Crews open a drone's top hatch for every battery change. Its right edge is held by magnets, and two pins there keep the hatch from sliding until it is tilted; its left edge needs something that holds without a catch.

Measure from the inner edge of the left sill, inboard positive, with height zero at the sill's top.
- Sill: 2 mm thick, reaching 14 mm outboard to the shell.
- Hatch frame: flat underside at height zero, reaching about 12 mm inboard of the sill's edge; the piece is fixed there.
- To open, the crew tilts the hatch by 0.9° about the shell's edge, slides it 14 mm to the right and lifts it.
- Lift on the hatch: 7 N on each piece at 30 m/s.
- Two on each aircraft, 400 a year.

A finger that hooks under the sill needs no moving part. It reaches 12.5 mm past the sill's edge, which the 14 mm slide clears and which stays 1.5 short of the shell.

If the finger's top lay flat, 0.7 mm under the sill, it would rise about 0.3 mm at the sill's edge in the 0.9° tilt and still pass. But it would jam from about 2.5°, which is only 8 mm of lift at the hatch's right edge, and a hand easily goes that far. So its top slopes 15° down toward the root, and only the crest near the tip comes close, 0.7 mm under the sill. The tip is bevelled to find its way in.

At the root the finger is 3.5 mm deep and 16 wide. 7 N at 12.5 mm makes under 3 MPa, so PA12 is ample. The block behind it has an 8.5 x 16 mm face that is bonded to the hatch frame, and starts 1.5 mm clear of the sill's edge.

I sinter it: the hooked profile comes out whole, and 400 a year don't repay a mould.

The model, in CadQuery:

```python
"""Hatch tongue. Bonded under the hatch frame. The left sill's edge is at y = 0; only the finger's crest holds under it, so that the hatch can tilt."""

import math
import cadquery as cq

PLATE = 2
TONGUE_PLAY, TONGUE_REACH, TONGUE_SLOPE = 0.7, 12.5, 15

top, crest, root = -PLATE - TONGUE_PLAY, 1.5 - TONGUE_REACH, 1.5
throat = top - (root - crest) * math.tan(math.radians(TONGUE_SLOPE))
tongue = (
    cq.Workplane("YZ")
    .polyline([(root, 0), (root, throat), (crest, top), (-TONGUE_REACH, top - 1.5), (-TONGUE_REACH, top - 3), (0, throat - 3.5),
               (10, throat - 3.5), (10, 0)])
    .close()
    .extrude(8, both=True)
)

result = tongue
```
